The upright base motor of an arc welding robot stands in the open, where weld spatter lands on its paint and seams. We need a shield that a fitter can renew without touching the motor or its plugs.

- The motor body is 90 mm square, its corners hollowed for the screws so that their edges lie on a 107 mm circle. It rises 218 mm from its mounting face.
- Four screw heads round its foot reach 14 mm above that face and must stay accessible.
- Two plugs stand on one side, centred 148 and 192 mm up. Together they take up 20.4 mm to either side of the middle, and stand 16 mm out.
- The motor runs warm and needs some air.
- The shield must not carry a flame.
- 400 a year, plus spares.

The shield carries no load, so I use a 1 mm sheet of flame-retardant polypropylene. Spatter that marks it costs a strip of plastic. Thin steel would do too, but would need painting and would have sharp edges beside the motor leads.

It is a plain strip, cut by laser and rolled warm to a 106.8 mm bore, just under the 107 mm of the motor's corners. So it springs on and touches only there. The three flats behind it stay open as air channels, and the fourth, with the plugs, lies bare in the gap.

The strip runs round 290°. The 70° gap is 2 × 53.4 × sin 35° = 61 mm wide, against 41 mm for the plugs, so the shield opens and comes off sideways with the motor connected.

It is 150 mm high, and its lower edge lies 50 mm above the mounting face. The screws at the foot set that height: they are M6, and the short arm of their 5 mm key is about 30 mm long, so it needs some 44 mm above the face. An edge at 24 mm would clear the screw heads by 10 mm, but would be 20 mm too low for the key. The price is that spatter still reaches the lowest 50 mm of the motor, as it does the top 18 mm. Two cable ties round the outside are enough to hold it.

The model, in build123d:

```python
"""Spatter wrap. z = 0 is its lower edge, 50 above the motor's mounting face; WRAP_Z counts from the robot's floor, 240 below that face."""

import math
from build123d import *

def rounded(points, closed=True):
    """Edges through points (u, v) or (u, v, size): a size above 0 is a radius, one under 0 a chamfer."""
    marks = []
    for k, point in enumerate(points):
        at = Vector(*point[:2])
        if len(point) < 3:
            marks.append((at, at, None))
            continue
        back, on = ((Vector(*points[(k + step) % len(points)][:2]) - at).normalized() for step in (-1, 1))
        reach = -point[2] if point[2] < 0 else point[2] / math.tan(math.radians(back.get_angle(on)) / 2)
        marks.append((at + back * reach, at + on * reach, -back if point[2] > 0 else None))
    edges = []
    for k, (start, end, heading) in enumerate(marks):
        if start != end:
            edges.append(Edge.make_tangent_arc(start, heading, end) if heading else Edge.make_line(start, end))
        if (closed or k + 1 < len(marks)) and (marks[(k + 1) % len(marks)][0] - end).length > 1e-5:
            edges.append(Edge.make_line(end, marks[(k + 1) % len(marks)][0]))
    return edges


def shape(points):
    face = Face(Wire(rounded(points)))
    return face if face.normal_at().Z > 0 else -face


WRAP_Z = (290, 440)  # the lower edge leaves room for the key of the motor's screws
WRAP_BORE = 106.8
WRAP_ANGLE = 290
WRAP_SHEET = 1

with BuildPart() as wrap:
    with BuildSketch(Plane.XZ):
        add(shape([(WRAP_BORE / 2, 0), (WRAP_BORE / 2 + WRAP_SHEET, 0), (WRAP_BORE / 2 + WRAP_SHEET, WRAP_Z[1] - WRAP_Z[0]), (WRAP_BORE / 2, WRAP_Z[1] - WRAP_Z[0])]))
    revolve(axis=Axis.Z, revolution_arc=WRAP_ANGLE)

result = wrap.part
```
